To map the errors of a scanning table, a laser looks along the travel at two corner cubes on the table's front. I'd like a bracket that carries them below the table, in the open channel where the beam runs. Quantity: 12 a year.

Datum: the table's front face, its centreline, and the level of its underside.

On the front face, four M4 threads, 10 deep, lie 7 above the underside, at ±7 and ±21. The face is flat from the underside up to 27 above it.

The cubes come in a small plate, 60 wide, 25 high and 6 thick, 30 g in all. Its centre belongs 30 below the underside, facing forward and square to the travel. It is held by four M3 screws at ±25, 7.5 above and below its centre.

The channel's floor is 60 below the underside. Shock absorbers come within 75 of the centreline on either side. The table accelerates at 8 m/s².

The table's front ends 17.5 mm above the top of the reflector plate, so the bracket hangs down from it as a single plate. It bears on the full 27 mm height of the front face and ends 42.5 below the underside, which leaves 17.5 to the channel's floor.

At 8 m/s² the cubes and their plate pull with 0.03 × 8 = 0.24 N, so strength decides nothing. The cubes must only keep their place relative to the table, and a solid piece of 6061 aluminium, screwed flat to its face, has no joint in between that could shift.

It is 90 wide where it bears on the table and narrows to 60 below, the width of the reflector plate. That keeps it well inside the shock absorbers.

The plate is 17 thick at the cubes, and its front slopes back to 5 at the top edge. The four M4 heads lie in counterbores under that slope, with 4 mm of metal beneath them. Four M3 threads, 7 deep, take the reflector plate.

CAD program (build123d, mm):

```python
"""Nose bracket. y = 0 lies on the table's front, and z = 0 lies 17 above the table's underside."""

from build123d import *

RIGHT, BACK, UP = Vector(1, 0, 0), Vector(0, 1, 0), Vector(0, 0, 1)
SIDES = (-1, 1)
PITCH = {2: 0.4, 3: 0.5, 4: 0.7, 5: 0.8, 6: 1, 8: 1.25, 10: 1.5, 12: 1.75, 20: 2.5}
CLEAR = {2: 2.4, 3: 3.4, 4: 4.5, 5: 5.5, 6: 6.6, 8: 9, 10: 11, 12: 13.5}
COUNTERBORE = {2: 4.4, 3: 6, 4: 8, 5: 9.5, 6: 11, 8: 14, 10: 18, 12: 20}
DECK_Z = 10
NOSE_W, NOSE_T, NOSE_SCREWS, NOSE_SCREW_Z = 90, 17, (-21, -7, 7, 21), -10
REFLECTOR_PLATE = (60, 25, 6)
REFLECTOR_Z = -47
REFLECTOR_SCREWS = [(s * 25, e * 7.5) for s in SIDES for e in SIDES]
FOOTED = (Align.CENTER, Align.CENTER, Align.MIN)


def about(size, middle=0):
    return middle - size / 2, middle + size / 2


def facing(at, way, x=None):
    """The place at a point whose z axis points along way."""
    return Location(Plane(origin=Vector(at), z_dir=way, x_dir=x))


def section_plane(axis, at):
    return {"X": Plane.YZ.offset(at), "Y": Plane.XZ.offset(-at), "Z": Plane.XY.offset(at)}[axis]


def push(sketch, axis, span, mode):
    extrude(sketch, amount=max(span) - min(span), dir={"X": RIGHT, "Y": BACK, "Z": UP}[axis], mode=mode)


def prism(outline, axis, span, mode=Mode.ADD):
    """An outline in the other two axes, extruded along this one."""
    with BuildSketch(section_plane(axis, min(span))) as section:
        Polygon(*outline, align=None)
    push(section.sketch, axis, span, mode)


def bosses(points, way, d, length, mode=Mode.ADD):
    with Locations(*[facing(point, way) for point in points]):
        Cylinder(d / 2, length, align=FOOTED, mode=mode)


def holes(points, way, d, depth):
    bosses(points, way, d, depth, Mode.SUBTRACT)


def threaded(points, way, m, depth, pitch=None):
    """Threads that run through, or into a drilling; they are drawn plain, whatever their pitch."""
    holes(points, way, m, depth)


def tapped(points, way, m, depth):
    """Blind threads; the core hole runs three pitches deeper."""
    threaded(points, way, m, depth)
    holes(points, way, round(m - PITCH[m], 1), depth + 3 * PITCH[m])


def counterbored(points, way, m, seat, depth):
    holes(points, way, COUNTERBORE[m], seat)
    holes(points, way, CLEAR[m], depth)


(low, high), w = about(REFLECTOR_PLATE[1], REFLECTOR_Z), REFLECTOR_PLATE[0] / 2
with BuildPart() as nose:
    half = [(w, low), (w, high), (NOSE_W / 2, high + 16), (NOSE_W / 2, DECK_Z)]
    prism([*half, *((-x, z) for x, z in reversed(half))], "Y", (-NOSE_T, 0))
    prism([(-NOSE_T, high + 8), (-5, DECK_Z), (-NOSE_T, DECK_Z)], "X", about(NOSE_W), Mode.SUBTRACT)
    counterbored([(x, -NOSE_T, NOSE_SCREW_Z) for x in NOSE_SCREWS], BACK, 4, NOSE_T - 4, NOSE_T)
    tapped([(x, -NOSE_T, REFLECTOR_Z + z) for x, z in REFLECTOR_SCREWS], BACK, 3, 7)

result = nose.part
```
